Two of these stop a push rod from turning; at 500 actuators that makes 1,000 a year. Each sits in a pocket in the piston and slides in a keyway of the barrel.

Heights are from the piston's axis. The pocket is 26 long, 8.1 wide, with 2 mm corners and its floor at 20.5; the piston's surface is at 24.5. The barrel's bore is at 25. The keyway is 8.2 wide, up to 8.29 at the limit, with its floor at 28.5. A magnet ring, 3.9 wide, crosses the middle of the pocket between 21.5 and 24.3 and stays in place when the key is fitted over it.

The pair takes 4.7 N m at peak and 2.4 steadily, at up to 250 mm/s along anodised aluminium. The rod may turn 0.5° either way. Grease is applied once, at assembly.

The key slides on anodised aluminium with one greasing for life, so I choose acetal and mill it from bar.

Its plan is the pocket less 0.04 mm: 25.96 x 8.06. That leaves 0.07 mm a side in the keyway. With the play in the pocket the rod turns about 0.2°, and 0.3° in the widest keyway.

It is 7.7 high, so its top is at 28.2, 0.3 below the keyway's floor. The flanks do the work, and the key doesn't jam on its top. Behind the chamfered top edge each flank bears on about 2.9 x 22 mm. Steady torque puts 45 N on each key, 0.7 MPa, and the peak doubles that.

A notch across the underside, 5 wide and 4 high, bridges the magnet ring with 0.2 mm above it. The key above the notch is still 3.7 thick. The barrel holds the key in its pocket, so it needs no screw.

CAD program (FreeCAD, mm):

```python
"""Guide key. z = 0 is its underside, on the pocket's floor, 20.5 from the piston's axis; x runs along the piston."""

import FreeCAD as App
import Part
from FreeCAD import Vector

EDGE = 0.3
SLIP = 0.04
KEYWAY_TOP = 28.5
PISTON_D = 49
MAGNET_W = 4
GUIDE_W, GUIDE_L, GUIDE_R, GUIDE_FLOOR, GUIDE_TOP = 8.1, 26, 2, 20.5, KEYWAY_TOP - 0.3
GUIDE_NOTCH_W, GUIDE_NOTCH_H = MAGNET_W + 1, PISTON_D / 2 - GUIDE_FLOOR


def rims(part, *levels):
    """The outer edges of a plate's faces at these z."""
    flats = [face for face in part.Faces if abs(face.normalAt(0, 0).z) > 0.999]
    return [edge for face in flats if any(abs(face.CenterOfMass.z - z) < 1e-6 for z in levels) for edge in face.OuterWire.Edges]


length, width, height = GUIDE_L - SLIP, GUIDE_W - SLIP, GUIDE_TOP - GUIDE_FLOOR
key = Part.makeBox(length, width, height, Vector(-length / 2, -width / 2, 0))
corners = [edge for edge in key.Edges if abs(edge.CenterOfMass.z - height / 2) < 1e-6]
key = key.makeFillet(GUIDE_R, corners)
key = key.makeChamfer(EDGE, rims(key, height))
key = key.cut(Part.makeBox(GUIDE_NOTCH_W, GUIDE_W, GUIDE_NOTCH_H, Vector(-GUIDE_NOTCH_W / 2, -GUIDE_W / 2, 0)))

result = key
Part.show(result)
```
